Please design the mount between a single-board computer and a flat tray. Datum: the tray's surface, under the middle of the computer's four holes, which lie at x = ±29, y = ±24.5. From above, the two at y = -24.5 take M2.5 screws and the other two the M2.5 studs of spacers. All are undone at service.

The tray has M3 holes at x = -5 and 39, y = ±31.5. The mount slides in from -y. Forks on the far side, 9.8 mm wide and 2 mm high, have round ends concentric with the far holes and should stop it there. Screws come from below. Their lock nuts, 5.5 mm across flats and 4 mm high, sit on the mount and are held by a thin spanner.

One nut, at x = -5, y = -31.5, reaches under a socket that overhangs the board's edge by 1 mm, to y = -29. The socket's underside is level with the top of the 1.4 mm board. Keep the board's underside no more than 7 mm above the tray. Plugs push with up to 35 N along x. 25 a year, no moulds.

The nut under the socket sets the height. With 3 mm ears and a 4 mm nut, the socket's underside must be just over 7 mm up. Bosses of 5.7 mm plus the 1.4 mm board give 7.1 mm, so nut and spanner pass in from the side. Sintering can take 0.3 mm off that. The nut still passes, as its top narrows to 4.4 mm across and ends 0.3 mm short of the socket, but the spanner must be no more than 3.5 mm thick.

Each boss is 8 mm across and takes a brass M2.5 insert, melted into a 3.5 mm hole. Screws cut into nylon would wear at each service. The insert's 4 mm knurl leaves 2 mm of wall.

Two bars, 9.4 mm wide with round ends, run across the tray and form the ears. The far ends stop in the forks with 0.2 mm a side. Diagonal arms, 6.5 mm wide, join the bosses, and short links tie the front pair to the front bar, so a plug's push goes straight to the bolts. Radii of 2 mm blend the bosses into the arms.

It is sintered in PA12, flat with the bosses up, and needs no mould.

The part in CadQuery (millimetres):

```python
"""Computer carrier. Its origin lies on the tray, under the middle of the computer's holes."""

import math
import cadquery as cq

M3_CLEAR = 3.4
LEAD_IN, EDGE_R = 0.4, 0.6
COMPUTER_BAY = 125  # length of the tray
BOLT_X, BOLT_Y = 22, 31.5  # from the middle of the tray
EAR_W = 9.4
EAR_T = 3
PI_HOLES = (58, 49)  # Raspberry Pi and HAT mounting holes
PI_X = 45.5  # middle of the holes, from the tray's rear end
BOSS_D, BOSS_H, BOSS_ROOT_R, ARM_W = 8, 5.7, 2, 6.5  # the jaws of a 5.5 spanner, 3.5 thick, pass under the HDMI socket to hold the nut there
INSERT_KNURL = 4
INSERT_MELT = 0.5
INSERT_HOLE = INSERT_KNURL - INSERT_MELT
SIDE_BOLTS = [(x, y) for x in (-BOLT_X, BOLT_X) for y in (-BOLT_Y, BOLT_Y)]


def corners(length, width):
    return [(x * length / 2, y * width / 2) for x in (-1, 1) for y in (-1, 1)]


def ears():
    """Bars that end in the side ears; they lie on z = 0. End ears are left out of this part."""
    holes = cq.Workplane("XY").pushPoints(SIDE_BOLTS).circle(M3_CLEAR / 2).extrude(EAR_T)
    return (
        cq.Workplane("XY")
        .rarray(2 * BOLT_X, 1, 2, 1)
        .slot2D(2 * BOLT_Y + EAR_W, EAR_W, 90)
        .extrude(EAR_T)
        .faces(">Z")
        .edges()
        .fillet(EDGE_R)
        .cut(holes)
        .faces("<Z")
        .edges(cq.selectors.RadiusNthSelector(0))
        .chamfer(LEAD_IN)
    )


bolts_x = COMPUTER_BAY / 2 - PI_X
diagonal, angle = math.hypot(*PI_HOLES), math.degrees(math.atan2(PI_HOLES[1], PI_HOLES[0]))
link = bolts_x + BOLT_X - PI_HOLES[0] / 2

root_r, root_h = BOSS_D / 2 + BOSS_ROOT_R, EAR_T + BOSS_ROOT_R
root = (
    cq.Workplane("XZ")
    .lineTo(root_r, 0)
    .lineTo(root_r, EAR_T)
    .threePointArc(
        (root_r - BOSS_ROOT_R * math.sqrt(0.5), root_h - BOSS_ROOT_R * math.sqrt(0.5)),
        (BOSS_D / 2, root_h),
    )
    .lineTo(0, root_h)
    .close()
    .revolve(360, (0, 0, 0), (0, 1, 0))
)
boss = cq.Workplane("XY").circle(BOSS_D / 2).extrude(BOSS_H).faces(">Z").edges().fillet(EDGE_R)

arms = (
    cq.Sketch()
    .rect(diagonal, ARM_W, angle=angle)
    .rect(diagonal, ARM_W, angle=-angle)
    .push([(PI_HOLES[0] / 2 + link / 2, side * PI_HOLES[1] / 2) for side in (-1, 1)])
    .rect(link, ARM_W)
    .reset()
    .clean()
)
root_limits = cq.Workplane("XY").placeSketch(arms).extrude(BOSS_H)

carrier = cq.Workplane("XY").placeSketch(arms).extrude(EAR_T)
for x, y in corners(*PI_HOLES):
    carrier = carrier.union(root.translate((x, y, 0)).intersect(root_limits))
carrier = carrier.union(ears().translate((bolts_x, 0, 0)))
for x, y in corners(*PI_HOLES):
    carrier = carrier.union(boss.translate((x, y, 0)))
carrier = carrier.cut(
    cq.Workplane("XY").pushPoints(corners(*PI_HOLES)).circle(INSERT_HOLE / 2).extrude(BOSS_H)
)

result = carrier
```
